Each of a robot's two bumper arms swings on a base on the bow, a flat 5 mm aluminium plate. Measure from the pivot, which lies 25 mm out from the bow. Two 5 mm steel ears hold it, 11 mm apart between their middles, and stand on the base from 26 mm below the pivot to 14 above. The arm, 5 mm thick, rests on the base 32 mm below the pivot and, when pushed fully back, strikes it 47 mm above. A switch's nut, 20.8 mm across corners, lies on the bow 30 mm above. A spring of 16 mm outside and 12.4 mm inside diameter must stand centred 74 mm above. In a collision the pivot pulls outward with 2.2 kN while the arm presses in with 3 kN. It works in mud and rain; 20 are needed a year.

The base has to carry steel ears, so it is steel too: 5 mm S235, which can be welded to them. It is a flat laser-cut plate of 76 x 136 mm, long enough for every contact point from the arm's rest to the spring.

Three M6 screws hold it. Two sit 32 mm below the pivot and 26 mm to either side, so that their heads leave the middle free for the arm. The third is 74 mm above, and its 10 mm head stands inside the spring and centres it, which saves a separate seat.

The pull bends the plate between the screws with 2.2 kN x 32 x 74 / 106 mm = 49 N m. In a 76 x 5 mm section that is 155 MPa, against a yield of 235, before counting the ears' stiffness. A 23 mm hole clears the switch's nut by 1 mm all round. The corners are rounded by 6 mm, and tumbling takes off the sharp edges. Bare S235 would rust in mud and rain, so the base is painted all over once the ears are welded on.

The model, in OpenSCAD:

```openscad
// Bumper foot. The origin lies on the bow, 25 mm straight behind the pivot; y runs up the bow and z out of it.

$fn = 96;

eps = 0.01;

clear_6 = 6.6;  // clearance hole
plate_t = 5;
foot_w = 76;
foot_vs = [-46, 90];
heel_v = -32;
plunger_v = 30;
bumper_spring_v = 74;
foot_screws = [[-26, heel_v], [26, heel_v], [0, bumper_spring_v]];  // the upper one's head centres the spring

module hole(d) {
    translate([0, 0, -eps])
        cylinder(d = d, h = plate_t + 2 * eps);
}

difference() {
    linear_extrude(plate_t)
        translate([0, (foot_vs[0] + foot_vs[1]) / 2])
            offset(r = 6) offset(delta = -6)
                square([foot_w, foot_vs[1] - foot_vs[0]], center = true);
    for (p = foot_screws)
        translate(p) hole(clear_6);
    translate([0, plunger_v]) hole(23);  // round the switch's nut
}
```
